The platter carries a 4 kg sculpture and swings it slowly through 45 degrees. Datum: the tops of six rollers at 85 mm radius; heights in mm, up positive.
- A bush, bore 26.2 to 26.5, at -15.3 to -1.5.
- A clutch disc, 3.5 thick, bore 26.1 with flats 21.5 apart, seats upward at -17.5 and passes 1 N m.
- A spring cup is screwed on at -38.5, two screws at x ±8. A lamp lead rises through the middle.
- The deck, -5.5 to -3, has a 13 wide curved slot at 50 radius, centred at 138.4°. Its ends must stop the platter; 100 N.
- The nylon plinth rests at +2.5. It has M4 threads at 140 radius, every 90°, a 7.5 key hole at (0, 130), and a recess of 118 radius up to +12.5. It swells in damp rooms.
- A lamp bracket sits at +10, screws at x ±41.5.

Yearly: 1,000.

Track, post and stop all have to agree with one axis, so they are one ABS injection moulding. The plate is 296 x 2.5 mm, flat below for the rollers. Eight radial ribs and two rings, 7.5 mm high, stiffen it from above; the outer ring also guides the plinth on, with about 1.3 mm of play all round.

The hollow post has walls of roughly 2.2 mm. It is round through the bush, then steps to two flats, and that step is the clutch disc's seat. Its closed end has an 8 mm hole for the lead and two screw bosses.

The stop peg is 12 mm thick and cored, with a ring rib behind it. At 100 N, acting 4.25 mm from its root, it bends at under 3 MPa.

Nylon can grow by about 1 %, or 1.4 mm at the plinth's screws. Radial slots of 7 x 4.8 mm give each M4 screw 1.5 mm either way, but only 0.4 mm sideways, which centres the plinth. One small peg at the key hole lets the plinth on one way only. The nylon can grow by 1.3 mm there. A cored peg, 5.9 mm thick at its root, would leave 0.8 mm of play in the 7.5 mm hole, and the plinth would jam on it 0.5 mm too soon. So the peg is solid and 4.2 mm thick at its tip, 4.5 mm at its root, which leaves 1.5 mm. Any sink mark below it lies far outside the rollers' track.

CAD program (CadQuery, mm):

```python
"""Platter. Carries the plinth on the rollers and turns on its hollow post, whose two flats key the clutch disc. The roller tops, the brief's datum, are at z = 69.5 here"""

import math
import cadquery as cq

SWEEP = 45
PILOT = 2.3
DRAFT, FIT_DRAFT = 0.7, 0.55  # of bosses and ribs, and of faces that fit
PLATTER_R, PLATTER_Z, PLATTER_TOP, RIB_TOP = 148, 69.5, 72, 79.5
RECESS_R = 118
MOUNT_CIRCLE = 140
KEY_AT = (0, 130)
POST_D, POST_FLATS, POST_SHOULDER, POST_END = 26, 21.4, 52, 31
COLLAR_SCREW_X = 8
CABLE_HOLE = 8
STOP_D = 12
STOP_END = 61
BRACKET_SCREW_X = 41.5
ROCKER = 50
LINK = 52
CRANK_AT = (0, math.hypot(LINK, ROCKER * math.cos(math.radians(SWEEP / 2))))
ROCKER_MID = 90 + math.degrees(math.asin(LINK / CRANK_AT[1]))


def peg(d, root, tip, draft=DRAFT, at=((0, 0),)):
    """A round between two heights at each place, d across at its tip and drafted from its root."""
    height = abs(tip - root)
    radii = (d / 2 + height * math.tan(math.radians(draft)), d / 2)
    low, high = radii if root < tip else radii[::-1]
    cone = cq.Solid.makeCone(low, high, height, cq.Vector(0, 0, min(root, tip)))
    return cq.Workplane("XY").pushPoints(list(at)).eachpoint(lambda loc: cone.moved(loc))


def pilot(mouth, end, at):
    """A cored hole for an ST2.9 screw."""
    d = PILOT - 2 * abs(end - mouth) * math.tan(math.radians(FIT_DRAFT))
    return peg(d, mouth, end, FIT_DRAFT, at)


def two_flats(flats, start, end, draft):
    """A block between two flats, narrowing from one height down to another."""
    y = flats / 2
    y_end = y - (start - end) * math.tan(math.radians(draft))
    return (
        cq.Workplane("YZ")
        .polyline([(-y, start), (-y_end, end), (y_end, end), (y, start)])
        .close()
        .extrude(POST_D, both=True)
    )


collar_screws = [(-COLLAR_SCREW_X, 0), (COLLAR_SCREW_X, 0)]
bracket_screws = [(-BRACKET_SCREW_X, 0), (BRACKET_SCREW_X, 0)]
stop_at = [
    (
        ROCKER * math.cos(math.radians(ROCKER_MID)),
        ROCKER * math.sin(math.radians(ROCKER_MID)),
    )
]

rib_length, rib_width = RECESS_R - POST_D / 2 - 2, 1.4
rib_grow = 2 * (RIB_TOP - PLATTER_TOP) * math.tan(math.radians(DRAFT))
rib = (
    cq.Workplane("XY", origin=(0, 0, PLATTER_TOP))
    .rect(rib_length + rib_grow, rib_width + rib_grow)
    .workplane(offset=RIB_TOP - PLATTER_TOP)
    .rect(rib_length, rib_width)
    .loft(ruled=True)
    .val()
)
ribs = (
    cq.Workplane("XY")
    .polarArray((RECESS_R + POST_D / 2 - 4) / 2, 0, 360, 8)
    .eachpoint(lambda loc: rib.moved(loc))
)

# the post is a full round down to its shoulder, and has two flats below it
post_tip_d = POST_D - 0.2 - 2 * (POST_SHOULDER - POST_END) * math.tan(math.radians(FIT_DRAFT))
post_flats = (
    two_flats(POST_FLATS, POST_SHOULDER, POST_END, FIT_DRAFT)
    .faces("<Z")
    .edges("|X")
    .chamfer(0.4)
    .union(
        cq.Workplane("XY", origin=(0, 0, POST_SHOULDER))
        .rect(2 * POST_D, 2 * POST_D)
        .extrude(PLATTER_Z - POST_SHOULDER)
    )
)
post = (
    peg(post_tip_d, PLATTER_Z, POST_END, FIT_DRAFT)
    .faces("<Z")
    .edges()
    .chamfer(0.4)
    .intersect(post_flats)
)

bore_start, bore_end = POST_SHOULDER + 2.2, POST_END + 2.5
bore_tip_d = POST_D - 4.8 - 2 * (bore_start - bore_end) * math.tan(math.radians(DRAFT))
bore = peg(bore_tip_d, bore_start, bore_end).intersect(
    two_flats(POST_FLATS - 4.4, bore_start, bore_end, DRAFT)
)

cable_hole = (
    cq.Workplane("XY", origin=(0, 0, POST_END)).circle(CABLE_HOLE / 2).extrude(2.5)
)
mount_slots = (
    cq.Workplane("XY", origin=(0, 0, PLATTER_Z))
    .polarArray(MOUNT_CIRCLE, 0, 360, 4)
    .slot2D(7, 4.8)
    .extrude(PLATTER_TOP - PLATTER_Z)
)

platter = (
    cq.Workplane("XY", origin=(0, 0, PLATTER_Z))
    .circle(PLATTER_R)
    .extrude(PLATTER_TOP - PLATTER_Z)
    .union(peg(2 * RECESS_R - 4, PLATTER_TOP, RIB_TOP, 5))  # guides the plinth on, with play
    .cut(peg(2 * RECESS_R - 7.2, RIB_TOP, PLATTER_TOP))
    .union(peg(2 * ROCKER + 1.6, PLATTER_TOP, RIB_TOP))  # ring rib that backs the stop peg
    .cut(peg(2 * ROCKER - 1.6, RIB_TOP, PLATTER_TOP))
    .union(peg(POST_D, PLATTER_TOP, RIB_TOP))
    .union(ribs)
    .union(post)
    .cut(peg(POST_D - 4.6, RIB_TOP, POST_SHOULDER + 2.2))
    .cut(bore)
    .union(peg(6.4, POST_END + 1, POST_END + 9, at=collar_screws))
    .cut(pilot(POST_END + 9, POST_END, collar_screws))
    .cut(cable_hole)
    .union(peg(6.4, PLATTER_TOP, RIB_TOP, at=bracket_screws))
    .cut(pilot(RIB_TOP, PLATTER_Z + 1.3, bracket_screws))
    # stop peg
    .union(peg(STOP_D, PLATTER_Z, STOP_END, at=stop_at))
    .union(peg(STOP_D - 1, PLATTER_TOP, RIB_TOP, at=stop_at))
    .cut(peg(STOP_D - 4.6, RIB_TOP, STOP_END + 2.3, at=stop_at))
    .cut(mount_slots)  # slots let the plinth swell and shrink
    # lets the plinth go on one way only, and is thin enough to let it swell
    .union(peg(4.2, PLATTER_TOP, PLATTER_TOP + 4, 2, [KEY_AT]))
)

result = platter
```
